In an electric actuator the travelling nut must slide along its tube without turning, against 9 N m in work and 23 N m in a stall. This ring sits on the nut's hexagon, 28 mm across flats and 20 mm long, between a 33 mm flange and a 33 mm magnet ring. It runs in an aluminium tube of 38 mm bore with two opposite ribs, 6 mm wide, whose tips are 34 mm apart and whose edges and roots have 0.4 mm radii. The motion is 170 mm at 3.7 mm/s, greased, for 30% of the time. A year's production takes 1,500.

Bronze sliding on aluminium would wear the ribs, so a separate ring of acetal takes the sliding. It is turned, then its hexagon and slots are cut.

The outside is 37.6 mm, 0.2 mm clear of the bore all round. The slots are 6.4 mm wide and their floors lie 33.2 mm apart, 0.4 mm clear of each rib's tip, so that the torque is left to the flanks. Each slot sits over a flat of the hexagon and not over a corner, which leaves 2.5 mm of wall beneath it.

Between the radii a rib's flank is flat for about 0.9 mm. Sharp corners at the slots' mouths would meet the ribs' root radii about 0.1 mm before the flanks touch, so these four corners have a 0.5 mm chamfer along their whole length, which clears the radii even with the ring against the bore. That leaves a flat contact 0.63 mm high. Over 19.8 mm of length, 9 N m then presses it with 20 MPa and a stall with 52 MPa, under acetal's yield of about 65 MPa. The ring is 0.2 mm shorter than the hexagon, so it is never clamped.

CAD program (CadQuery, mm):

```python
"""Guide ring."""

import math

import cadquery as cq

LEAD_IN = 0.5
NUT_HEX, NUT_HEX_L = 28, 20  # drives the guide ring
GUIDE_RING_D, GUIDE_RING_L, GUIDE_RING_HEX = 37.6, NUT_HEX_L - 0.2, NUT_HEX + 0.15
RIB_W = 6
RIB_D = 34
RIB_PLAY = 0.4
SLOT_HALF = (RIB_W + RIB_PLAY) / 2
MOUTH_R = (GUIDE_RING_D ** 2 / 4 - SLOT_HALF ** 2) ** 0.5  # height at which a slot's flanks meet the outside
MOUTH_DEEP, MOUTH_WIDE = 0.5, 0.6  # the outside slopes away, so this takes 0.5 off it and off the flank

# Its hexagon takes the screw's torque off the nut, and its two slots pass it to the tube's ribs.
ring = (
    cq.Workplane("XY")
    .circle(GUIDE_RING_D / 2)
    .circle(NUT_HEX / 2)
    .extrude(GUIDE_RING_L)
    .edges("%CIRCLE")
    .chamfer(LEAD_IN)
)
hexagon = cq.Workplane("XY").polygon(6, GUIDE_RING_HEX / math.cos(math.pi / 6)).extrude(GUIDE_RING_L)

# Chamfers at the slots' mouths clear the ribs' root radii. The cut runs on past the outside.
slot_floor = (RIB_D - 2 * RIB_PLAY) / 2
slot = (
    cq.Workplane("XY")
    .polyline([
        (-SLOT_HALF, slot_floor),
        (SLOT_HALF, slot_floor),
        (SLOT_HALF, MOUTH_R - MOUTH_DEEP),
        (SLOT_HALF + 2 * MOUTH_WIDE, MOUTH_R + MOUTH_DEEP),
        (-SLOT_HALF - 2 * MOUTH_WIDE, MOUTH_R + MOUTH_DEEP),
        (-SLOT_HALF, MOUTH_R - MOUTH_DEEP),
    ])
    .close()
    .extrude(GUIDE_RING_L)
)

result = ring.cut(hexagon).cut(slot).cut(slot.rotate((0, 0, 0), (0, 0, 1), 180))
```
